This is the cover of the electronics module on a servo motor. It protects and screens an interface board and carries the signal socket. Sizes in mm; z = 0 is the underside of the module's floor, x runs rearward from the swivel axis.

- Floor: 3 thick, x = -13.4 to 55.5, 23.9 wide, with a gasket 0.8 thick when squeezed. M2 screws from below at (-10.2, ±9.1) and (52.6, ±8.6) reach z = 7.7.
- Board: x = -5.2 to 48.4, 20.4 wide; plugs and cable reach z = 35.
- Socket: centred at z = 25.5 on a rear face at x = 52.4. Its body, 12.4 wide and 15.6 high, passes inside. Two M2 screws at y = ±8.4 hold it, with a gasketed shroud 24.6 wide and 20 high.

Above z = 14 a power connector stands 13.3 beside the axis, so stay within 13 there, and within 14 below. Splash, 100 °C inside, tugs on the cable. 15,000 a year.

The board sits beside an inverter-fed cable at 100 °C, so the hood should screen and should hold small threads. Die-cast zinc does both, with walls of 2.1 mm. A slide forms the rear face and the socket's window.

It is 26 mm wide at the rim, 13.2 mm from the axis over the low bands on its sides, and narrows to 25 mm at the top. The front leans back by 5 mm. Both slopes let it leave the die. At 39.5 mm high it leaves room to z = 37.4 for the cable loop.

A skirt 0.9 mm thick drops round the floor and gasket and covers their edges. The four floor screws go into solid corners outside the room, with 3.9 mm of thread. At the rear that takes a ledge, 11.3 mm high, which runs out under the socket to x = 56.6.

The socket wall is 3.4 mm thick where the M2 threads carry the cable's tugs; 0.8 mm of that is a collar shaped like the shroud. Shallow recesses in the top and at the upper front are surface detail.

The part in FreeCAD (millimetres):

```python
"""Module hood."""

import math

import FreeCAD as App
import Part
from FreeCAD import Vector

PITCH = {2: 0.4, 2.5: 0.45, 3: 0.5}
THREAD_LEAD = 2  # pitches of thread past a screw's tip, and of drilled hole past the thread
DRILL_POINT = 140
GASKET_GAP = 0.8
HOOD_FRONT, HOOD_TOP_FRONT, HOOD_REAR, HOOD_W, HOOD_TOP_W, HOOD_H = -14.5, -9.5, 52.4, 26, 25, 39.5
LEDGE_REAR, LEDGE_H, PANEL_X, PANEL, HOOD_EDGE_R, HOOD_COLLAR_H = 56.6, 11.3, 20, (47, 13.4, 0.4), 0.9, 0.8
CHEEK_TIP_X, CHEEK_FOOT_Z, CHEEK_DEPTH, BAND_X, BAND_H, BAND_T = 15.5, 33.3, 0.5, (-10, 42), 3.8, 0.2  # on both sides of the hood
HOOD_WALL, HOOD_REAR_WALL, SKIRT_T, FLOOR_T, FLOOR_SEAT_H = 2.1, 3, 0.9, 3, 1.7
FLOOR_SCREWS = [(x, side * y) for x, y in ((-10.2, 9.1), (52.6, 8.6)) for side in (-1, 1)]
SOCKET_H = 25.5
SHROUD_W = 24.6
SHROUD_FLAT = 19
SHROUD_H = 20
WINDOW, SHROUD_SCREW_SPAN = (12.8, 16), 16.8


def mirrored(corners):
    """The corners of one side, and back along their mirror image in Y."""
    return [*corners, *[(x, -y, *radius) for x, y, *radius in reversed(corners)]]


def outline(*corners, inset=0):
    """A closed outline through corners (x, y) or (x, y, radius), or one so far inside it."""
    points = [Vector(x, y, 0) for x, y, *_ in corners]
    count = len(points)
    bends = []
    for i, (_, _, *radius) in enumerate(corners):
        back = (points[i - 1] - points[i]).normalize()
        ahead = (points[(i + 1) % count] - points[i]).normalize()
        inward = (back + ahead).normalize()
        half = back.getAngle(ahead) / 2
        at = points[i] + inward * (inset / math.sin(half))
        if radius:
            r = radius[0] - inset
            run = r / math.tan(half)
            bends.append((at + back * run, at + inward * (r / math.sin(half) - r), at + ahead * run))
        else:
            bends.append((at,))
    edges = []
    for i, bend in enumerate(bends):
        if len(bend) == 3:
            edges.append(Part.Arc(*bend).toShape())
        edges.append(Part.LineSegment(bend[-1], bends[(i + 1) % count][0]).toShape())
    return Part.Wire(edges)


def rounded_rectangle(length, width, radius):
    """The corners of a rectangle about the origin."""
    x, y = length / 2, width / 2
    return [(-x, -y, radius), (x, -y, radius), (x, y, radius), (-x, y, radius)]


def tapered(corners, height, taper):
    """A prism on the XY plane that narrows by the taper angle toward its far end."""
    end = outline(*corners, inset=abs(height) * math.tan(math.radians(taper)))
    return Part.makeLoft([outline(*corners), end.translated(Vector(0, 0, height))], True, True)


def thread_depths(d, engaged):
    """How deep a blind hole is tapped and drilled for a screw that goes so far in."""
    tapped = engaged + THREAD_LEAD * PITCH[d]
    return tapped, tapped + THREAD_LEAD * PITCH[d]


def tapped_hole(d, engaged):
    """A blind tapped hole, from the origin down."""
    tapped, drilled = thread_depths(d, engaged)
    core = (d - PITCH[d]) / 2
    section = [(0, 0), (d / 2, 0), (d / 2, -tapped), (core, -tapped), (core, -drilled),
               (0, -drilled - core / math.tan(math.radians(DRILL_POINT / 2))), (0, 0)]
    profile = Part.Face(Part.makePolygon([Vector(r, 0, z) for r, z in section]))
    return profile.revolve(Vector(0, 0, 0), Vector(0, 0, 1), 360)


REBATE_H, HOOD_INNER_REAR = FLOOR_T + GASKET_GAP, HOOD_REAR - HOOD_REAR_WALL
HOOD_BACK = HOOD_REAR - HOOD_COLLAR_H
SOCKET = App.Placement(Vector(HOOD_REAR, 0, SOCKET_H),
                       App.Rotation(Vector(0, 1, 0), Vector(0, 0, 1), Vector(1, 0, 0), "ZXY"))
SHROUD_SCREWS = [side * SHROUD_SCREW_SPAN / 2 for side in (-1, 1)]
FLOOR_ENGAGED = 6 + FLOOR_SEAT_H - REBATE_H


def hood_plan(z, inset=0, corner=1.2):
    """The hood's plan at height z, or an outline so far inside it."""
    front = HOOD_FRONT + (HOOD_TOP_FRONT - HOOD_FRONT) * z / HOOD_H + inset
    side = (HOOD_W + (HOOD_TOP_W - HOOD_W) * z / HOOD_H) / 2 - inset
    return mirrored([(front, -side, corner), (LEDGE_REAR - inset - z / 40, -side, 0.5)])


def hood_side(inset):
    """A placement so far inside the hood's near side, with X to the rear and Y up the side."""
    x_dir = Vector(1, 0, 0)
    z_dir = Vector(0, -HOOD_H, (HOOD_W - HOOD_TOP_W) / 2).normalize()
    return App.Placement(Vector(0, inset - HOOD_W / 2, 0), App.Rotation(x_dir, z_dir.cross(x_dir), z_dir, "ZXY"))


def hood_room(z, inset):
    """The room inside the hood at height z, between the two front screw bosses."""
    (front, side, _), *_ = hood_plan(z, inset)
    boss_x, boss_y = -7.2 + z / 60, -6.2 + z / 60
    corners = mirrored([(front, boss_y), (boss_x, boss_y), (boss_x, side), (HOOD_INNER_REAR - z / 60, side, 0.8)])
    return outline(*corners).translated(Vector(0, 0, z))


def ledge_top(x):
    """The ledge under the socket falls two degrees toward the rear."""
    return LEDGE_H - (x - HOOD_BACK) * math.tan(math.radians(2))


def hood_core():
    """The rebate for the floor, the room for the board, and a pocket in the ledge."""
    rebate = Part.makeLoft([outline(*hood_plan(z, SKIRT_T, corner=0.5)).translated(Vector(0, 0, z))
                            for z in (0, REBATE_H)], True, True)
    room = Part.makeLoft([hood_room(z, HOOD_WALL) for z in (REBATE_H, HOOD_H - HOOD_WALL)], True, True)
    pocket = tapered(rounded_rectangle(9, 10, 1), LEDGE_H - HOOD_WALL - REBATE_H, 2)
    pocket.translate(Vector(HOOD_INNER_REAR + 0.5, 0, REBATE_H))
    return rebate.fuse(room).fuse(pocket).removeSplitter()


def hood_casting():
    casting = Part.makeLoft([outline(*hood_plan(z)).translated(Vector(0, 0, z)) for z in (0, HOOD_H)], True, True)
    # The rear face stands square above the ledge, and carries a low collar under the shroud
    above_ledge = [(HOOD_BACK, ledge_top(HOOD_BACK)), (LEDGE_REAR + 1, ledge_top(LEDGE_REAR + 1)),
                   (LEDGE_REAR + 1, HOOD_H + 1), (HOOD_BACK, HOOD_H + 1), (HOOD_BACK, ledge_top(HOOD_BACK))]
    profile = Part.Face(Part.makePolygon([Vector(x, -HOOD_W, z) for x, z in above_ledge]))
    casting = casting.cut(profile.extrude(Vector(0, 2 * HOOD_W, 0)))
    casting = casting.makeFillet(HOOD_EDGE_R, [e for e in casting.Edges if e.CenterOfMass.z > HOOD_H - 0.01])
    # On each side a wedge-shaped cheek lies back at the upper front, and a low band runs along the rim
    cheek, band = hood_side(CHEEK_DEPTH), hood_side(-BAND_T)
    slope = (HOOD_H - CHEEK_FOOT_Z) / (CHEEK_TIP_X - HOOD_TOP_FRONT)
    wedge = outline((HOOD_FRONT, HOOD_H - slope * (CHEEK_TIP_X - HOOD_FRONT)),
                    (CHEEK_TIP_X + 1 / slope, HOOD_H + 1), (HOOD_FRONT, HOOD_H + 1))
    recess = Part.Face(wedge).extrude(Vector(0, 0, 1)).transformed(cheek.toMatrix())
    casting = casting.cut(recess)
    strip = outline((BAND_X[0], -1), (BAND_X[1], -1), (BAND_X[1] - 0.3, BAND_H), (BAND_X[0] + 0.3, BAND_H))
    rib = Part.Face(strip).extrude(Vector(0, 0, -2 * BAND_T)).transformed(band.toMatrix())
    rib = rib.common(Part.makeBox(LEDGE_REAR - HOOD_FRONT, HOOD_W, HOOD_H, Vector(HOOD_FRONT, -HOOD_W, 0)))
    casting = casting.fuse(rib).removeSplitter()
    # The far half is the mirror image of the near one
    near = casting.common(Part.makeBox(LEDGE_REAR - HOOD_FRONT + 2, HOOD_W, HOOD_H + 2,
                                       Vector(HOOD_FRONT - 1, -HOOD_W, -1)))
    casting = near.fuse(near.mirror(Vector(0, 0, 0), Vector(0, 1, 0))).removeSplitter()
    collar = tapered(shroud_section(-0.2), HOOD_COLLAR_H, 3).translated(Vector(0, 0, -HOOD_COLLAR_H))
    casting = casting.fuse(collar.transformed(SOCKET.toMatrix())).removeSplitter()
    panel = tapered(rounded_rectangle(*PANEL[:2], 0.6), -PANEL[2], 10)
    casting = casting.cut(panel.translated(Vector(PANEL_X, 0, HOOD_H)))
    casting = casting.cut(hood_core())
    window = tapered(rounded_rectangle(*WINDOW, 0.6), -HOOD_REAR_WALL - 1, 1)
    return casting.cut(window.transformed(SOCKET.toMatrix()))


def shroud_section(wall=0):
    return [(SHROUD_W / 2 - wall, 0), (SHROUD_FLAT / 2 - 0.8 * wall, SHROUD_H / 2 - wall, 0.8),
            (0.8 * wall - SHROUD_FLAT / 2, SHROUD_H / 2 - wall, 0.8),
            (wall - SHROUD_W / 2, 0), (0.8 * wall - SHROUD_FLAT / 2, wall - SHROUD_H / 2, 0.8),
            (SHROUD_FLAT / 2 - 0.8 * wall, wall - SHROUD_H / 2, 0.8)]


hood = hood_casting()
for x, y in FLOOR_SCREWS:
    hole = tapped_hole(2, FLOOR_ENGAGED).rotated(Vector(0, 0, 0), Vector(1, 0, 0), 180)
    hood = hood.cut(hole.translated(Vector(x, y, REBATE_H)))
for y in SHROUD_SCREWS:
    hood = hood.cut(Part.makeCylinder(2 / 2, HOOD_REAR_WALL + 1, Vector(HOOD_REAR, y, SOCKET_H), Vector(-1, 0, 0)))

result = hood
Part.show(result)
```
